Second floor of a robot's base: it carries the body's column. 3,000 a year, indoors. Millimetres from the centre, x right, y rearward.
- Four posts below, M5: ±70, −128; ±116, 88.
- Column foot above, M6: ±40, −15 and 45. It brings 34 N m fore and aft.
- Wheel springs below, M4: ±116.5, 0, 12 N each; bump posts, M4 from above: ±116.5, 47.
- Base cover: its flange lies on top from radius 155 outward; 2.9 mm screws from below at ±139, ±80. Inside the cover, radius 180 is free.
- Upper covers, M4 from above: ±135, 30; ±82, 118.
- Lidar, M3: ±29, −53 and −111; its plug hangs through at 0, −108.
- Power board on M3 standoffs: ±56, 65 and 137.
- Cable bundles rise at ±82, 80 and 0, 35, in grommets for 30 mm holes.

The column's 34 N m is the load that matters. As a couple between front and rear posts, 216 mm apart, it bends the plate with at most 34 × 113 / 216 = 18 N m, at the front feet. About 315 mm of width is left there between the holes, which gives roughly 20 MPa in 4 mm plate. The stress is higher close to each foot, but S235 yields at 235.

The other reason for 4 mm is thread. The M3 and M4 screws from springs, covers and lidar go straight into the plate, and an M4 gets almost six turns. Only the M6 nuts and the board's standoffs are clinched in.

The outline is a plain disc of 168 mm radius. That puts 13 mm of steel under the cover's flange and leaves nearly 6 mm outside its screw holes. Slots in pairs take cable ties, and there are two 64 mm openings at ±98, −58. Everything is flat, so it is laser-cut, drilled and tapped in a jig, and zinc-plated.

CAD program (build123d, mm):

```python
"""Upper deck."""

from build123d import *

SIDES = (-1, 1)
CLEAR = {2: 2.4, 3: 3.4, 4: 4.5, 5: 5.5, 6: 6.6, 8: 8.5}  # clearance holes
CLINCH_HOLE = {3: 4.2, 4: 5.4, 6: 8.7}  # self-clinching nuts and standoffs


def both(points):
    """Each point with its mirror image across the middle plane."""
    return [(s * x, *rest) for x, *rest in points for s in SIDES]


LIDAR_Y = -82
SHELL_SCREWS = both([(139, -80), (139, 80)])  # driven from below, through the wheel bays
ROOF_SCREWS = both([(135, 30), (82, 118)])
BASE_T = 4
UPPER_Z, UPPER_R = 154, 168
FOOT_SCREWS = both([(40, -15), (40, 45)])  # four M6 on 80 x 60
ARM_X = 116.5
BUFFER_Y = 47
POSTS = both([(70, -128), (116, 88)])
DECK_GROMMETS, DECK_TIES = [(-82, 80), (82, 80), (0, 35)], [(22, -38), (22, 66), (14, 128), (-66, 122)]
BATTERY_TIE, DROP_TIES = (-40, 90), both([(43, 140)])
LIDAR_SCREWS, LIDAR_SOCKET_Y = both([(29, 29), (29, -29)]), -26
POWER_BOARD = ((120, 80), both([(56, 36), (56, -36)]))
AT_POWER = Pos(0, 101, UPPER_Z + 10)


def mounts(place, board, z=0):
    """The places of a board's mounting holes, z above its underside."""
    return [place * Pos(x, y, z) for x, y in board[1]]


def holes(points, d):
    with Locations(*points):
        Circle(d / 2, mode=Mode.SUBTRACT)


def bridges(points):
    """Pairs of slots for cable ties, along the sketch's y."""
    with Locations(*points):
        with GridLocations(9, 0, 2, 1):
            SlotOverall(9, 4, rotation=90, mode=Mode.SUBTRACT)


def plan(places):
    return [(p.position.X, p.position.Y) for p in places]


SPRINGS, BUFFERS = both([(ARM_X, 0)]), both([(ARM_X, BUFFER_Y)])

with BuildPart() as plate:
    with BuildSketch():
        Circle(UPPER_R)
        holes(POSTS, CLEAR[5])
        holes(FOOT_SCREWS, CLINCH_HOLE[6])
        holes(ROOF_SCREWS + SPRINGS, 4)
        holes(BUFFERS, CLEAR[4])
        holes(SHELL_SCREWS, CLEAR[3])
        holes([(x, LIDAR_Y + y) for x, y in LIDAR_SCREWS], 3)
        holes(plan(mounts(AT_POWER, POWER_BOARD)), CLINCH_HOLE[3])
        holes(DECK_GROMMETS, 30)
        holes([(0, LIDAR_Y + LIDAR_SOCKET_Y)], 20)
        holes(both([(98, -58)]), 64)
        bridges([*DECK_TIES, *[Pos(*at) * Rot(0, 0, 90) for at in (BATTERY_TIE, *DROP_TIES)]])
    extrude(amount=BASE_T)

result = plate.part
```
